All leads of a robot arm enter through the back of its base, where a cast box has an opening 108 mm wide, from 32 to 214 mm above the floor. Eight M4 threads surround it, 60 mm to either side of the middle at heights of 30, 92, 154 and 216 mm. A flat gasket goes between.

The closure, 400 a year, carries three round connectors, each with a Ø38 body, a 44.5 mm square flange and M3 screws on a 34.9 mm square. It also carries an M10×1 air fitting, an M4 earth stud, and a battery unit that must come out from outside on its own. The unit is 69 mm wide and 43 mm high, and hangs on a 92 × 58 mm cover with M3 screws 82 × 40 mm apart. Coolant mist must stay out, and plugs get pulled hard.

One flat plate closes the box: 3 mm DC01 sheet, laser-cut to 132 × 206 mm with R10 corners, then drilled, tapped and painted. That gives a 12 mm rim all round the opening for the gasket. At 3 mm the sheet holds six turns of an M3 thread, so connectors and battery cover screw straight into it, with no loose nuts behind them.

Ten M4 screws hold the plate: eight in the box's threads at the sides, and two more on the middle line, at heights of 26 and 220 mm. With the eight alone, the screws along the top and bottom edges would stand 120 mm apart. A 1.5 mm rubber gasket squeezed by 0.3 mm presses back with about 1 MPa, or 12 N per mm of rim. The 30 mm of sheet above the battery window would bow by 12 × 120⁴ / (384 × 210,000 × 67.5) = 0.46 mm under that, even with both ends held rigid, so the gasket would lose most of its squeeze in the middle and let mist in. The two middle screws halve the span, and the bow falls to 0.03 mm. The box's designer is asked for two more M4 threads at these places, as deep as the other eight, and the gasket's designer for two more 4.5 mm holes.

The two power connectors sit side by side, 58 mm above the floor and 50 mm apart, which leaves 5.5 mm between their flanges. The signal connector is above them at 116 mm. Air fitting and earth stud share the free strip to its right.

The battery unit gets a 72 × 48 mm window at 172 mm. Its cover overlaps the window by 10 mm at the sides and 5 mm above and below, and ends about 5 mm above the signal connector's flange. The cell can then be changed while the plate and its wiring stay in place.

CAD program (build123d, mm):

```python
"""Connector panel."""

import math
from dataclasses import dataclass
from build123d import *

PITCH = {2.5: 0.45, 3: 0.5, 4: 0.7, 5: 0.8, 6: 1, 8: 1.25, 10: 1.5}
CLEARANCE = {2.5: 2.9, 2.9: 3.4, 3: 3.4, 4: 4.5, 5: 5.5, 6: 6.6, 8: 9}
COUNTERBORE = {2.5: 5, 2.9: 6.5, 3: 6.5, 4: 8, 5: 10, 6: 11, 8: 14}
GASKET = 1.2
BOX_REAR = 169
PANEL_HALF = 66
PANEL_LOW = 20
PANEL_HIGH = 226
PANEL_CORNER = 10
PANEL_THICK = 3
POWER_AT = (-16, 58)
ARM_POWER_AT = (34, 58)
SIGNAL_AT = (0, 116)
INLET_D = 38
INLET_HOLES = 34.9
INLETS = (POWER_AT, ARM_POWER_AT, SIGNAL_AT)
HATCH_AT = 172
HATCH_WIDTH = 72
HATCH_HEIGHT = 48
EARTH_AT = (42, 128)
AIR_AT = (42, 93)
WORLD = Location()
FLIP = Rot(180, 0, 0)
SIDEWAYS = Location(Plane.YZ)  # x along the product's y, y upright
AT_PANEL = Pos(BOX_REAR + GASKET, 0, 0) * SIDEWAYS
AT_HATCH = AT_PANEL * Pos(0, HATCH_AT, PANEL_THICK + GASKET)
PANEL_MIDDLE, PANEL_HEIGHT = (PANEL_LOW + PANEL_HIGH) / 2, PANEL_HIGH - PANEL_LOW


def corners(x, y):
    return [(x, y), (-x, y), (-x, -y), (x, -y)]


def on(frame, z, spots, way=1):
    """Places on a face of a frame, looking up (1) or down (-1) its z."""
    return [frame * Pos(x, y, z) * (FLIP if way < 0 else WORLD) for x, y in spots]


def within(frame, places):
    return [frame.inverse() * place for place in places]


@dataclass(frozen=True)
class Screws:
    """A set of screws. places lie on the tapped face and look toward the heads; grip is what they clamp; through is the thickness of a wall that is tapped through;
    washer is the diameter and thickness of a captive, hardened washer; fine is a fine thread's pitch."""
    d: float
    length: float
    grip: float
    places: list
    standard: str = "ISO4762"
    through: float = 0
    washer: tuple = (0, 0)
    fine: float = 0

    @property
    def pitch(self):
        return self.fine or PITCH[self.d]

    @property
    def depth(self):
        return self.through or math.ceil(self.length - self.washer[1] - self.grip + 1.5 * self.pitch)

    @property
    def bore(self):
        return COUNTERBORE[self.d]

    def faces(self, frame=WORLD):
        return within(frame, self.places)

    def seats(self, frame=WORLD):
        return [place * Pos(0, 0, self.grip) for place in self.faces(frame)]

    def threads(self, frame):
        return [{"male": False, "d": self.d, "pitch": self.pitch, "from": place.position, "to": (place * Pos(0, 0, -self.depth)).position} for place in self.faces(frame)]


EARTH_D = 4
PANEL_AIR = Screws(10, 10, 0, on(AT_PANEL, PANEL_THICK, [AIR_AT]), through=PANEL_THICK, fine=1)
# the two screws on the middle line halve the span of the top and bottom edges
PANEL_SCREWS = Screws(4, 10, GASKET + PANEL_THICK, on(AT_PANEL, -GASKET, [(x, PANEL_MIDDLE + y) for x in (-60, 60) for y in (-93, -31, 31, 93)] + [(0, PANEL_MIDDLE + y) for y in (-97, 97)]), "ISO7380")
INLET_SCREWS = Screws(3, 6, 3, on(AT_PANEL, PANEL_THICK, [(u + x, v + y) for u, v in INLETS for x, y in corners(INLET_HOLES / 2, INLET_HOLES / 2)]), through=PANEL_THICK)
HATCH_SCREWS = Screws(3, 8, GASKET + PANEL_THICK, on(AT_HATCH, -GASKET, corners(41, 20)), "ISO7380", PANEL_THICK)
DOWN = (Align.CENTER, Align.CENTER, Align.MAX)


def rounded_panel(plane, width, height, corner):
    with BuildSketch(plane) as sketch:
        RectangleRounded(width, height, corner)
    return sketch.sketch


def holes(places, d, depth):
    """Plain holes in the piece being built, down each place's z."""
    with Locations(*places):
        Cylinder(d / 2, depth, align=DOWN, mode=Mode.SUBTRACT)


def tapped(screws, frame):
    holes(screws.faces(frame), screws.d, screws.depth)
    if not screws.through:
        holes(screws.faces(frame), screws.d - screws.pitch, screws.depth + 2 * screws.pitch)


def passed(screws, frame, sunk=0, grip=None):
    """The clearance holes of a set of screws; sunk: how deep the heads lie in counterbores."""
    holes(screws.seats(frame), CLEARANCE[screws.d], grip or screws.grip)
    if sunk:
        holes([seat * Pos(0, 0, sunk) for seat in screws.seats(frame)], screws.bore, sunk)


def panel_plan(y, width, height, corner):
    return rounded_panel(Plane((0, y, 0)), width, height, corner)


with BuildPart() as part:
    extrude(panel_plan(PANEL_MIDDLE, 2 * PANEL_HALF, PANEL_HEIGHT, PANEL_CORNER), PANEL_THICK)
    extrude(panel_plan(HATCH_AT, HATCH_WIDTH, HATCH_HEIGHT, 4), PANEL_THICK, mode=Mode.SUBTRACT)
    holes(on(WORLD, PANEL_THICK, INLETS), INLET_D + 0.5, PANEL_THICK)
    passed(PANEL_SCREWS, AT_PANEL)
    holes([Pos(*EARTH_AT, PANEL_THICK)], EARTH_D, PANEL_THICK)
    for screws in (INLET_SCREWS, HATCH_SCREWS, PANEL_AIR):
        tapped(screws, AT_PANEL)

result = part.part
```
